In our protein transfer instrument an upright gel cassette slides down between two electrodes. This part is the positive one.

Datum is the centre of the cassette's window, 92 x 82 mm; z runs from the cassette's middle plane toward the chamber wall. The gel, 80 x 70 mm, stands on the window's sill and must face the electrode everywhere.

The cassette's lattice passes at z = 6.1 and can shift 0.5 mm outward and 1 mm to either side. Its rails, from x = ±51 outward, reach z = 8. The chamber wall is at z = 8.5. Four pips on it, at (±38, ±30), support the electrode's back at z = 7.8. Two more below, 3 mm across, stand at (±38, -42.8). A 5 mm titanium stud at the centre holds the part and brings the current; its 12 mm collar lies behind.

It works at 24 V and up to 2 A, in salty buffer up to 65 °C, and rinse water must pass behind it. Yearly need: 4,000.

Flat, thin and corrosion-proof at the positive pole: that points to a titanium grade 2 plate, cut by laser. Bare titanium would grow an insulating oxide here, so the face toward the cassette is sputtered with 2 µm of platinum once the stud is welded in. That takes 92 x 82 x 0.002 = 15 mm³, or about 0.3 g.

The plate is 92 x 82 mm, the size of the window, so all of the gel faces metal if it is laid within 2 mm of the middle: with the cassette 1 mm over, its lower corners then reach x = 43, where the plate's corner radius begins. Pushed against the window's side, with the cassette over the same way, the gel overhangs the plate by 1 mm, and by 2 mm at its lower corner. So the plate as drawn misses the need. It clears the cassette's rails by 5 mm on each side, or 4 mm with the cassette over, which leaves room for the cure: the plate must become 96 mm wide, with corners of 1 mm radius. It then reaches x = 48, the gel at most 46 + 1 = 47, and the rails still pass 2 mm away. At 2 A the face carries 2 / 75 = 0.027 A/cm².

Thickness is set by the passing cassette. With its back on the pips at 7.8 mm, a 0.8 mm plate has its face at 7.0 mm, which leaves 0.4 mm when the cassette leans over. A 1.5 mm plate would be struck. Behind it, 0.7 mm stays open for the rinse.

A 5.1 mm hole takes the stud. The corners have a 3 mm radius.

The model, in build123d:

```python
"""Electrode, drawn from its centre. Its z = 0 is the face toward the cassette, 7 mm from the cassette's middle plane; z runs toward the chamber wall."""

from math import copysign
from build123d import *

STACK_ROOM = (92, 82)
ELECTRODE = (*STACK_ROOM, 0.8)
STUD_D = 5
CUT = Mode.SUBTRACT


def outline(points, radius=0, grow=0):
    """A polygon with round corners, grown all round; a third number is that corner's own radius."""
    corners = [Vector(p[:2]) for p in points]
    ways = [(b - a).normalized() for a, b in zip(corners, corners[1:] + corners)]
    grow *= copysign(1, sum(a.cross(b).Z for a, b in zip(corners, corners[1:] + corners)))
    turns = list(zip(ways[-1:] + ways, ways))
    corners = [c + (a + b).cross(Vector(0, 0, grow)) / (1 + a.dot(b)) for c, (a, b) in zip(corners, turns)]
    with BuildSketch() as s:
        Polygon(*corners, align=None)
        for p, corner, (a, b) in zip(points, corners, turns):
            if r := (*p, radius)[2]:
                fillet(s.vertices().sort_by_distance(corner)[0], r + grow * copysign(1, a.cross(b).Z))
    return s.sketch


def rect(x0, x1, y0, y1, radius=0):
    return outline([(x0, y0), (x1, y0), (x1, y1), (x0, y1)], radius)


def pad(width, height, radius=0, at=(0, 0)):
    return rect(at[0] - width / 2, at[0] + width / 2, at[1] - height / 2, at[1] + height / 2, radius)


def dots(points, d):
    with BuildSketch() as s:
        with Locations(*points):
            Circle(d / 2)
    return s.sketch


def cut_sheet(thickness, shape, *holes):
    with BuildPart() as p:
        with BuildSketch():
            add(shape)
            for hole in holes:
                add(hole, mode=CUT)
        extrude(amount=thickness)
    return p.part


result = cut_sheet(ELECTRODE[2], pad(*ELECTRODE[:2], 3), dots([(0, 0)], STUD_D + 0.1))
```
